Two of these face each other on a hub and hold eight free rollers, the left-hand version of a wheel that can also drive sideways.

Datum is the wheel's middle plane. The hub's flange is 124 mm across with faces at ±8 mm, a 68 mm spigot, four M12 bolts and an 8 mm dowel, all on a 48 mm radius. The rollers' middles lie on a 122 mm radius, their axes at 45° to the axle. They are 156 long, 66 mm across at the middle, with a 4 mm washer at each end. Their 20 mm pins end 87 mm from the roller's middle and are held by M8 or shoulder screws along their axis. The wheel is 310 mm over the rollers, which flatten by about 1.3 mm in driving. A fixed housing, 100 mm across, reaches in to 38 mm from the middle. A pin's end presses inward with up to 10 kN on 3 mm of its length. We need 120 a year.

Eight slanted lugs on a deep dish would be slow to mill from solid and awkward to weld. Sand casting in grey iron gives the shape directly, and 120 a year pays for a pattern.

A flat web, 14 mm thick, bolts to the hub. From there a cone about 10 mm thick leads out to the rim and leaves room inside for the housing. The rim's radius is 150 mm: 5 mm inside the rollers, 3.7 when they are flattened.

The rim is notched into eight teeth. One flank of each holds a pin's end, and the other is hollowed to clear the same roller. Many cast edges have 4 mm radii.

Only working faces are milled: the hub's seat and bore, a 34 mm wide seat for each washer and a 20.1 mm cradle for each pin. The cradles open outward, so a roller drops in from the rim and the load presses its pin home. The pressure is 10,000 / (20 × 3) = 167 MPa, which iron bears well in compression.

CAD program (CadQuery, mm):

```python
"""Left wheel plate."""

import math
import cadquery as cq


def sin(angle):
    return math.sin(math.radians(angle))


def cos(angle):
    return math.cos(math.radians(angle))


def polar(radius, count, start=0):
    return [(radius * cos(start + k * 360 / count), radius * sin(start + k * 360 / count)) for k in range(count)]


CLEAR = {3: 3.4, 4: 4.5, 5: 5.5, 6: 6.6, 8: 9, 10: 11, 12: 13.5, 16: 17.5}  # ISO 273 clearance holes
LEAD_IN = 0.5
WHEEL_D = 310
ROLLERS = 8
ROLLER_ANGLE = 45
ROLLER_D = 66
ROLLER_L = 156
ROLLER_R = (WHEEL_D - ROLLER_D) / 2
THRUST_T = 4
THRUST_PLAY = 0.2
LUG_SEAT = ROLLER_L / 2 + THRUST_T + 2 * THRUST_PLAY
LUG_CAST, PIN_END, LUG_BORE, LUG_OUT = 80, 87, 92, 100  # along a roller, from its middle
SEAT_W, CRADLE_W = 34, 20.1
RIM_R, RIM_IN, RIM_OUT, VALLEY, DISH_R, DISH_MOUTH, DISH_FOOT, LUG_HOLES, CAST_R = 150, 42, 88, 54, 62, 106, 138, (8.4, 14), 4
HUB_WEB = 8
HUB_FACE = 22
HUB_D = 124
SPIGOT_D = 68
HUB_BOLTS = polar(48, 4, 45)
DOWEL_D = 8
DOWEL_AT = [(-48, 0)]


def rod(d, z0, z1, at=((0, 0),)):
    """Round bosses along z."""
    return cq.Workplane("XY", origin=(0, 0, z0)).pushPoints(list(at)).circle(d / 2).extrude(z1 - z0)


def roller_place(k):
    return cq.Location((0, 0, 0), (0, 0, 1), k * 360 / ROLLERS) * cq.Location((ROLLER_R, 0, 0), (1, 0, 0), -ROLLER_ANGLE)


def by_roller(along, across):
    """(y, z) of a point so far along the first roller and so far out from it."""
    return (along * sin(ROLLER_ANGLE) - across * cos(ROLLER_ANGLE), along * cos(ROLLER_ANGLE) + across * sin(ROLLER_ANGLE))


def cut_around(body, tool):
    """Cuts the tool once for each roller, turned about z."""
    for k in range(ROLLERS):
        body = body.cut(tool.rotate((0, 0, 0), (0, 0, 1), k * 360 / ROLLERS))
    return body


def wheel_dish():
    """A dish whose rim is notched into teeth."""
    top, foot = RIM_OUT + 5, LUG_OUT / cos(ROLLER_ANGLE)
    lug_face = (
        cq.Workplane("YZ")
        .polyline([(foot - VALLEY, VALLEY), (RIM_R + 20, VALLEY), (RIM_R + 20, top), (foot - top, top)])
        .close()
        .extrude(RIM_R + 20)
    )
    valley = (
        cq.Workplane("YZ")
        .polyline([(-80, VALLEY - 7), (-22, VALLEY - 7), (50, RIM_OUT + 10), (-80, RIM_OUT + 10)])
        .close()
        .extrude(RIM_R + 20)
        .rotate((0, 0, 0), (0, 0, 1), 360 / ROLLERS)
        .intersect(lug_face)
    )
    # the edge that rises from the valley's root, where its two flanks meet
    valley = valley.edges(cq.selectors.NearestToPointSelector((52, 70, 71))).fillet(CAST_R)

    rounded = (DISH_R + 4, DISH_R + 27, DISH_MOUTH, RIM_R - 11, RIM_R - 1)
    dish = (
        cq.Workplane("XZ")
        .polyline([
            (0, HUB_WEB),
            (DISH_FOOT / 2, HUB_WEB),
            (DISH_R + 27, RIM_IN),
            (RIM_R, RIM_IN),
            (RIM_R - 1, RIM_OUT - 12),
            (RIM_R - 11, RIM_OUT),
            (DISH_MOUTH, RIM_OUT),
            (DISH_R + 4, HUB_FACE + 2),
            (0, HUB_FACE + 2),
        ])
        .close()
        .revolve(360, (0, 0, 0), (0, 1, 0))
        .edges("%CIRCLE")
        .filter(lambda e: round(e.radius()) in rounded)
        .fillet(CAST_R)
    )
    return cut_around(dish, valley)


def wheel_casting():
    """One flank of each tooth seats a roller's pin, the other hoods the roller."""
    section = [by_roller(LUG_CAST, -40), by_roller(LUG_CAST, 26), by_roller(2, 39)]
    outline = cq.Wire.makePolygon([cq.Vector(68 + z / 2, y, z) for y, z in section], close=True)
    hood = cq.Workplane(obj=cq.Solid.extrudeLinear(cq.Face.makeFromWires(outline), cq.Vector(90, 0, 0)))
    hood = hood.edges(">Z").fillet(CAST_R)
    return cut_around(wheel_dish(), hood)


def make_right_wheel_plate():
    plate = (
        wheel_casting()
        .cut(rod(HUB_D, HUB_FACE, HUB_FACE + 2))
        .cut(rod(SPIGOT_D, HUB_WEB, HUB_FACE))
    )
    plate = plate.faces("<Z").edges(cq.selectors.RadiusNthSelector(0)).chamfer(LEAD_IN)
    plate = (
        plate
        .cut(rod(CLEAR[12], HUB_WEB, HUB_FACE, HUB_BOLTS))
        .cut(rod(DOWEL_D + 0.1, HUB_WEB, HUB_FACE, DOWEL_AT))
    )

    # pin seat and screw hole, along the roller's own z
    seat = rod(LUG_HOLES[0], LUG_CAST, LUG_OUT).union(rod(LUG_HOLES[1], LUG_BORE, LUG_OUT + 1))
    for width, floor in ((SEAT_W, LUG_SEAT), (CRADLE_W, PIN_END)):  # the load presses the pin's end into its cradle
        seat = seat.union(
            cq.Workplane("XY", origin=(SEAT_W, 0, floor))
            .slot2D(2 * SEAT_W + width, width)
            .extrude(LUG_CAST - floor - 1)
        )
    for k in range(ROLLERS):
        plate = plate.cut(cq.Workplane(obj=seat.val().moved(roller_place(k))))
    return plate


def make_left_wheel_plate():
    return make_right_wheel_plate().mirror("XZ")


result = make_left_wheel_plate()
```
